This cover closes one end of the cylinder that sets our pump's flow, and guides the piston there. Datum: cylinder axis and housing joint face, in mm.

- Housing: bore 72, M12 threads at ±37 both ways. Delivery oil arrives through the joint 46 towards the pump's rear, inside a 10 mm O-ring seat.
- Piston: diameter 35.97 up to a shoulder that moves between 32 and 52 inside the joint, then a 20 mm nose 15 long. Its 70 mm collar comes within 72.5.
- Spring: 34 outside, seated 10 outside the joint.
- Flow stop: an M16 x 1.5 set screw on the axis, adjustable from outside, with a sealed locknut.

Oil reaches 350 bar. At zero flow the piston's far end drives it onto the stop; stop and bore oil then load the cover with 68.7 kN. Outside the joint there is room for 84, stop included.

We need 1,200 a year. The opposite cover has a 50 mm bore; one set of tooling should serve both.

Plate and cylinder sleeve are one piece, so no joint between them has to hold 350 bar. I cast it in sand in GJS-600: one pattern gives the raw part for both covers, and only the machining differs.

The sleeve is 70 mm long. It ends 2.5 mm before the piston's collar at zero flow and still covers 18 mm of the piston at full flow. The honed 36 mm bore seals by its 0.03 mm of play. Under the O-ring groove 15.6 mm of wall remains. A wall this thick is stressed most at the bore: 35 × (33.65² + 18²) / (33.65² − 18²) = 63 N/mm², and GJS-600 yields at about 360.

The plate is 100 mm square and 26 mm thick. Four M12 screws share 68.7 kN, 17 kN or 204 N/mm² each. On one side the plate bulges to 59 mm from the axis, to cover the oil joint at 46 mm. From there a plugged cross drilling leads to a recess 35 mm wide and 10 mm deep, which also seats the spring.

The stop's thread runs through the middle, with a flat outside for the locknut's sealing ring.

CAD program (OpenSCAD, mm):

```openscad
// Near cover.

$fn = 96;
eps = 0.01;

DRAFT = 1.2;
SIDES = [-1, 1];
EDGE = 0.5;  // chamfers: plain, and where a fit enters
LEAD_IN = 1.5;
GROOVE_W = 4;
GROOVE_DEPTH = 2.35;
SERVO_X = 204;
COVER_W = 100;
COVER_T = 26;
COVER_R = 13;
COVER_BULGE = 59;
COVER_PITCH = 74;
COVER_FILLET = 2;
SLEEVE_D = 72;
SLEEVE_L = 70;
SMALL_D = 36;
SPRING_RECESS = 10;
STOP_D = 16;
GALLERY_X = 250;
GALLERY_D = 5;
POWER_PORT = 4;
DRILL_POINT = tan(20) / 2;

COVER_SINK = 7;
COVER_FEED_R = 13;
COVER_FEED_Z = 8;

SLEEVE = [
    [SLEEVE_D / 2 - LEAD_IN, -SLEEVE_L],
    [SLEEVE_D / 2 - EDGE, 1 - SLEEVE_L],
    [SLEEVE_D / 2 - EDGE, -28],
    [SLEEVE_D / 2 - 0.015, -24],
    [SLEEVE_D / 2 - 0.015, eps]
];

// Cutters start at the origin and go up along z.
module drilling(d, depth) {
    rotate_extrude()
        polygon([[0, -eps], [d / 2, -eps], [d / 2, depth], [0, depth + d * DRILL_POINT]]);
}

module seat(d, depth) {
    translate([0, 0, -eps]) cylinder(d = d, h = depth + eps);
}

module tapped(d, thread, pitch) {
    drilling(d - pitch, thread + 3 * pitch);
    seat(d, thread);
}

// A gallery whose mouth takes a DIN 906 M8 x 1 plug.
module plugged(d, depth) {
    tapped(8, 9, 1);
    drilling(d, depth);
}

module ring_groove(d, start) {
    rotate_extrude($fn = 192)
        translate([d / 2 - GROOVE_DEPTH, start])
            square([GROOVE_DEPTH + 0.5, GROOVE_W]);
}

// Arc at corner b, between neighbours a and c, of an outline moved inwards by inset.
// Corners are [x, y, radius], counterclockwise; the radius is negative at an inner corner.
function corner_arc(a, b, c, inset) =
    let (
        u = [b.x - a.x, b.y - a.y],
        v = [c.x - b.x, c.y - b.y],
        start = atan2(u.y, u.x) - 90,
        turn = atan2(u.x * v.y - u.y * v.x, u * v),
        mid = start + turn / 2,
        centre = [b.x, b.y] - b.z / cos(turn / 2) * [cos(mid), sin(mid)],
        steps = ceil($fn * abs(turn) / 360)
    )
    [for (j = [0 : steps])
        let (t = start + turn * j / steps)
        centre + (b.z - inset) * [cos(t), sin(t)]];

function rounded(corners, inset) =
    let (n = len(corners))
    [for (i = [0 : n - 1])
        each corner_arc(corners[(i + n - 1) % n], corners[i], corners[(i + 1) % n], inset)];

// Drafted plate with a fillet around its top face.
module cover_plate() {
    half = COVER_W / 2;
    corners = [
        [half, -half, COVER_R],
        [half, -23, -6],
        [COVER_BULGE, -10, 10],
        [COVER_BULGE, 10, 10],
        [half, 23, -6],
        [half, half, COVER_R],
        [-half, half, COVER_R],
        [-half, -half, COVER_R]
    ];

    // [inset, height] up the side and over the fillet
    fillet_z = COVER_T - COVER_FILLET;
    fillet_inset = fillet_z * tan(DRAFT) + COVER_FILLET / cos(DRAFT);
    steps = 8;
    levels = [
        [0, 0],
        for (i = [0 : steps])
            let (t = DRAFT + (90 - DRAFT) * i / steps)
            [fillet_inset - COVER_FILLET * cos(t), fillet_z + COVER_FILLET * sin(t)]
    ];

    n = len(rounded(corners, 0));
    top = (len(levels) - 1) * n;
    polyhedron(
        points = [for (l = levels) for (p = rounded(corners, l[0])) [p.x, p.y, l[1]]],
        faces = [
            [for (k = [0 : n - 1]) k],
            [for (k = [n - 1 : -1 : 0]) top + k],
            for (l = [0 : len(levels) - 2])
                for (k = [0 : n - 1])
                    let (a = l * n + k, b = l * n + (k + 1) % n)
                    each [[a, a + n, b + n], [a, b + n, b]]
        ],
        convexity = 4
    );
}

module sleeve() {
    bore = SMALL_D;
    rotate_extrude($fn = 192)
        polygon(concat(
            [[bore / 2, eps], [bore / 2, LEAD_IN - SLEEVE_L], [bore / 2 + EDGE, -SLEEVE_L]],
            SLEEVE
        ));
}

module cover_bolt_holes() {
    for (a = SIDES, b = SIDES)
        translate([a * COVER_PITCH / 2, b * COVER_PITCH / 2, COVER_T])
            rotate([180, 0, 0]) {
                drilling(13.5, COVER_T + 1);
                seat(20, COVER_SINK);
            }
}

module stop_hole() {
    translate([0, 0, COVER_T])
        rotate([180, 0, 0]) {
            tapped(STOP_D, COVER_T + 3, 1.5);
            seat(34, 2);
        }
}

module cover_inlet() {
    translate([GALLERY_X - SERVO_X, 0, 0])
        drilling(POWER_PORT, COVER_FEED_Z);
}

// seats the bias spring and opens the gallery
module near_recess() {
    seat(SMALL_D - 1, SPRING_RECESS);
}

module cover_gallery() {
    translate([COVER_BULGE, 0, COVER_FEED_Z])
        rotate([0, -90, 0])
            plugged(GALLERY_D, COVER_BULGE - COVER_FEED_R + 2);
}

difference() {
    union() {
        cover_plate();
        sleeve();
    }
    ring_groove(SLEEVE_D, -10);
    cover_bolt_holes();
    stop_hole();
    cover_inlet();
    near_recess();
    cover_gallery();
}
```
